Our robot's docking station is a light tower on four adjustable feet, and it must not tip when somebody pulls at its top. Your part ties it to two angle brackets that the installer has already anchored to the floor.

Heights are from the floor. The station's plastic base has a flat underside at 80 mm. Four M5 × 20 screws come up through your part at ±24 mm sideways and ±25 mm fore and aft. They reach a 5 mm thick threaded steel deck that starts 11 mm above that underside.

The brackets' upright faces look inward, 90 mm apart and 120 mm long. Each has a vertical slot for one M6 screw from outside, centred at 36 mm and 8 mm up or down for levelling.

A 100 N pull at the top lifts your part with 1.25 kN, half on each side. Floors get wet. 2,000 a year.

A channel open downward does it in one piece. Its top lies under the base, and its two legs drop between the brackets. It is laser-cut from 4 mm S235, bent twice, tapped and powder coated.

It measures 120 mm along the legs, to match the brackets, and 89 mm over them, so that it drops in. At the brackets' own 90 mm it would jam: 0.1 mm of powder on each leg makes that 90.2 mm, and the bends vary by some tenths more. At 89 mm the powder leaves 0.8 mm for the bends, and the M6 screws then draw each leg and its bracket together. The M6 threads are in the legs, because the installer can reach the screws only from outside. The legs end 20 mm above the floor and still clear it by 12 mm with the tower at its lowest.

Each leg pulls with 625 N, 18.5 mm outside the nearest screws. That puts 11.6 N m on the top, which is 109 mm wide less its screw holes, or 40 MPa.

The 4 mm also suits the screws: 20 − 4 − 11 leaves 5 mm, which just fills the deck's thread. Tightening the side screws clamps the tower at whatever height its feet were set to.

The model, in CadQuery:

```python
"""Floor hanger. z is the height over the floor; y runs back from the station's front, and the part's middle lies at y = 124."""

import cadquery as cq

WALL = 3.5
pairs = lambda *points: [(s * x, y) for x, y in points for s in (1, -1)]  # each place on the left, then on the right
ST_BASE = (47, 84)
ST_BASE_SCREWS = pairs((24, 99), (24, 149))
ANCHOR_WEB = 45
ANCHOR_GAP = 0.5  # between each leg and its bracket, so that the part drops in; the side screws close it
ANCHOR_Y = 124
ANCHOR_W = 120
ANCHOR_Z = 36

x, top = ANCHOR_WEB - ANCHOR_GAP, ST_BASE[1] - 0.5 - WALL

# a sheet 4 thick, folded with inside radius 4
hanger = (
    cq.Workplane("XY", origin=(0, ANCHOR_Y, 20))
    .box(2 * x, ANCHOR_W, top - 20, centered=(True, True, False))
    .edges("|Y and >Z")
    .fillet(8)
    .faces("<Z or <Y or >Y")
    .shell(-4)
)

base_holes = cq.Workplane("XY", origin=(0, 0, 70)).pushPoints(ST_BASE_SCREWS).circle(5.5 / 2).extrude(20)
side_holes = cq.Workplane("YZ").center(ANCHOR_Y, ANCHOR_Z).circle(6 / 2).extrude(ANCHOR_WEB, both=True)

result = hanger.cut(base_holes).cut(side_holes)
```
